Turning this screw tips a small lever and moves a gauge by hundredths of a millimetre. Datum: the top face of the gauge holder, on the screw's axis.

- It threads through the holder's roof, 7.2 mm thick, in a hole of up to 6 mm.
- Below, it presses a hard, flat pad 4 mm across, sloping at 35 degrees. The pad's centre is 9.3 mm down and 2 mm off the axis. Its slope changes by -2.4 to +4.5 degrees as the lever moves.
- The lever magnifies the screw's movement 3.86 times at the gauge.
- The gauge must be settable to 0.02 mm by finger and thumb, over at least 3 mm.
- Force on the pad: up to 110 N, always pressing.
- The setting must hold by itself, in oil and coolant.
- 4,000 a year.

Resolution picks the thread. With M6 x 0.5 one turn moves the gauge 1.9 mm, so 0.02 mm is 3.7 degrees. On a 17 mm head that is 0.55 mm at the rim, which fingers can manage; the standard 1 mm pitch would halve it. The fine thread also holds its setting by friction, with 14 pitches in the roof.

The pad slopes, so the tip is a dome of 3.5 mm radius. It touches 2 mm off the axis, inside the dome's 2.6 mm rim, and stays on the dome as the slope changes.

With 110 N on a point the tip must be hard. The screw is turned from free-cutting steel 11SMnPb30, which threads and knurls cleanly, and only its tip is case-hardened, to 58 HRC. It is then blackened.

The head is 7 mm high with a diamond knurl 0.4 mm deep. It stands 7.5 mm above the holder at mid-setting, so it never reaches the roof.

The model, in CadQuery:

```python
"""Fine screw, tip down, on the z axis. At mid-setting z = 0 lies 9 mm below the holder's top face."""

from math import cos, radians, sin, sqrt, tan
import cadquery as cq

EDGE = 0.5
FINE_HEAD_D = 17
FINE_HEAD_Z = (16.5, 23.5)
FINE_D = 6
KNURL_TEETH, KNURL_DEEP, KNURL_LEAD, KNURL_ANGLE = 36, 0.4, 90, 120
FINE_TIP_D = 5.2
FINE_TIP_R = 3.5
FINE_TIP_Z = 2.6


def knurl_groove(hand):
    """One groove of the diamond knurl; hand: 1 right, -1 left. The two hands cross at the middle of the head."""
    r, high = FINE_HEAD_D / 2, FINE_HEAD_Z[1] - FINE_HEAD_Z[0] + 1
    half, twist = (KNURL_DEEP + 0.1) * tan(radians(KNURL_ANGLE / 2)) * 360 / KNURL_LEAD, hand * high * 360 / KNURL_LEAD
    corners = [
        (radius * cos(radians(angle - twist / 2)), radius * sin(radians(angle - twist / 2)))
        for radius, angle in ((r - KNURL_DEEP, 0), (r + 0.1, -half), (r + 0.1, half))
    ]
    return (
        cq.Workplane("XY", origin=(0, 0, FINE_HEAD_Z[0] - 0.5))
        .polyline(corners)
        .close()
        .twistExtrude(high, twist, combine=False)
        .val()
    )


def fine_tip():
    """(radius, z) of the rim of the fine screw's hardened dome, and of the thread's start."""
    z = FINE_TIP_Z - sqrt(FINE_TIP_R ** 2 - (FINE_TIP_D / 2) ** 2)
    return (FINE_TIP_D / 2, z), (FINE_D / 2, z + (FINE_D - FINE_TIP_D) / 2)


head = (
    cq.Workplane("XY", origin=(0, 0, FINE_HEAD_Z[0]))
    .circle(FINE_HEAD_D / 2)
    .extrude(FINE_HEAD_Z[1] - FINE_HEAD_Z[0])
    .edges("%CIRCLE")
    .chamfer(EDGE)
)
for groove in (knurl_groove(1), knurl_groove(-1)):
    grooves = (
        cq.Workplane("XY")
        .polarArray(0, 180 / KNURL_TEETH, 360, KNURL_TEETH)
        .eachpoint(lambda loc: groove.moved(loc))
    )
    head = head.cut(grooves)

rim, thread_start = fine_tip()
dome_mid = (FINE_TIP_D / 4, FINE_TIP_Z - sqrt(FINE_TIP_R ** 2 - (FINE_TIP_D / 4) ** 2))
shank = (
    cq.Workplane("XZ")
    .moveTo(0, FINE_TIP_Z - FINE_TIP_R)
    .threePointArc(dome_mid, rim)
    .lineTo(*thread_start)
    .lineTo(FINE_D / 2, FINE_HEAD_Z[0])
    .lineTo(0, FINE_HEAD_Z[0])
    .close()
    .revolve(360, (0, 0, 0), (0, 1, 0))
)

result = head.union(shank)
```
